The robot's wires rise through a fixed steel tube in the base joint and twist in it by 170° each way. Design the piece that keeps them off the steel.

Measure from the tube's lower end. The tube is 132 mm long with a 38 mm bore, and both mouths widen to 42 mm over their last 4 mm. Its top end face is 44 mm across. Above it a housing turns with the robot. Its bore is 48 mm up to 140 mm, then narrows. Below the tube there is free space.

The bundle is 19 mm thick and lightly greased. Its plugs are pulled through one at a time and need a clear 30 mm. The piece goes in from above and must not creep or turn when the wires rub. We need 400 a year.

Wires that twist in a steel tube wear first at its ends, so the liner covers the whole bore and stands out 4 mm at both ends. Acetal slides well against cable jackets and is easily turned from bar.

The bore is 34 mm, which passes the plugs and leaves a wall of 1.9 mm. Its lower mouth opens to 36 mm and its upper mouth to 38 mm, so no wire bends over a sharp edge.

Only the top 24 mm is oversize, at 38.08 mm, and 20 mm of that presses in the tube's bore, below its widened mouth. The rest is 37.8 mm and drops in freely, since pressing a thin sleeve over its full length would be hard work. A collar of 44 mm by 4 mm rests on the tube's end and sets the depth. It clears the turning housing by 2 mm all round and by 4 mm above.

The model, in CadQuery:

```python
"""Tube liner. It stands out at both ends of the cable tube, so that the wires touch no steel.

Heights count from the robot's foot: the tube's lower end lies at z = 164, and its top at z = 296.
"""

import cadquery as cq

SOFT_PRESS = 0.08

J1_CARRIER_UNDER = 168
TUBE_BORE, TUBE_TOP = 38, 296
LINER_BORE, LINER_COLLAR, LINER_LIP, LINER_LAND = 34, 44, 4, 24

LINER_UNDER, LINER_TOP = J1_CARRIER_UNDER - 4 - LINER_LIP, TUBE_TOP + LINER_LIP
edge = 0.3

slide_radius = (TUBE_BORE - 0.2) / 2
press_radius = (TUBE_BORE + SOFT_PRESS) / 2

LINER_OUTSIDE = [
    (slide_radius - edge, LINER_UNDER),
    (slide_radius, LINER_UNDER + edge),
    (slide_radius, TUBE_TOP - LINER_LAND - 1),
    (press_radius, TUBE_TOP - LINER_LAND),
    (press_radius, TUBE_TOP),
    (LINER_COLLAR / 2, TUBE_TOP),
    (LINER_COLLAR / 2, LINER_TOP - edge),
    (LINER_COLLAR / 2 - edge, LINER_TOP),
]
LINER_INSIDE = [
    (LINER_BORE / 2 + 1, LINER_UNDER),
    (LINER_BORE / 2, LINER_UNDER + LINER_LIP),
    (LINER_BORE / 2, TUBE_TOP),
    (LINER_BORE / 2 + 2, LINER_TOP),
]

liner = (
    cq.Workplane("XZ")
    .polyline(LINER_OUTSIDE + LINER_INSIDE[::-1])
    .close()
    .revolve(360, (0, 0, 0), (0, 1, 0))
)

result = liner
```
